Beside the contacts of a circuit breaker sits a magnet that steers the arc, and it needs a shield against that arc. Looking at the chamber from the side, take the front edge of the splitter plates as x = 0 and the chamber's floor as z = 0. The magnet covers x 4.5 to 13.5 and z 10.9 to 17.9 mm. The chamber ends in a wall that slopes from (8.9, 0) to (15.1, 10.7) and then stands upright at x = 14.6; its ceiling is at z = 19. Across the chamber, the shield has 1.4 mm between the magnet's face and the edges of the live contact strip. It must insulate, let the field through and survive arcs of up to 3000 A. It is laid in loose and held by its surroundings. 2 million a year.

An arc would char a plastic shield and leave a conducting track, and a steel one would short the field. Steatite does neither. It is a cheap electrical ceramic, and as a plain plate it can be pressed from powder and fired.

The plate is 1.2 mm thick, which leaves 0.1 mm toward the magnet and 0.1 mm toward the contact strip.

I let it fill the whole side of the chamber instead of covering only the magnet. It runs from x = 0.2 to 14.4 and from z = 0.15 to 18.85, and its lower corner is cut off parallel to the sloping wall. Its edges beside the magnet then lie close to the chamber's walls, and these locate the plate without any fastening. The slanted corner also shows which way up it goes.

Fired ceramic chips at sharp corners, so all five are rounded in outline, four to 0.5 mm and the blunt one on the slope to 1 mm. It has no holes or steps, which keeps the press tool simple.

The model, in CadQuery:

```python
"""Liner. Here the front edge of the splitter plates is at x = 10 and the chamber's floor at z = 6.9; y runs from the contact strip's side toward the magnet."""

import cadquery as cq

LINER_T = 1.2

liner = (
    cq.Workplane("XZ")
    .polyline([(10.2, 7.05), (18.75, 7.05), (24.4, 16.8), (24.4, 25.75), (10.2, 25.75)])
    .close()
    .extrude(-LINER_T)
    .edges("|Y and (<Z or >Z)")
    .fillet(0.5)
    .edges(cq.selectors.NearestToPointSelector((24.4, LINER_T / 2, 16.8)))
    .fillet(1)
)

result = liner
```
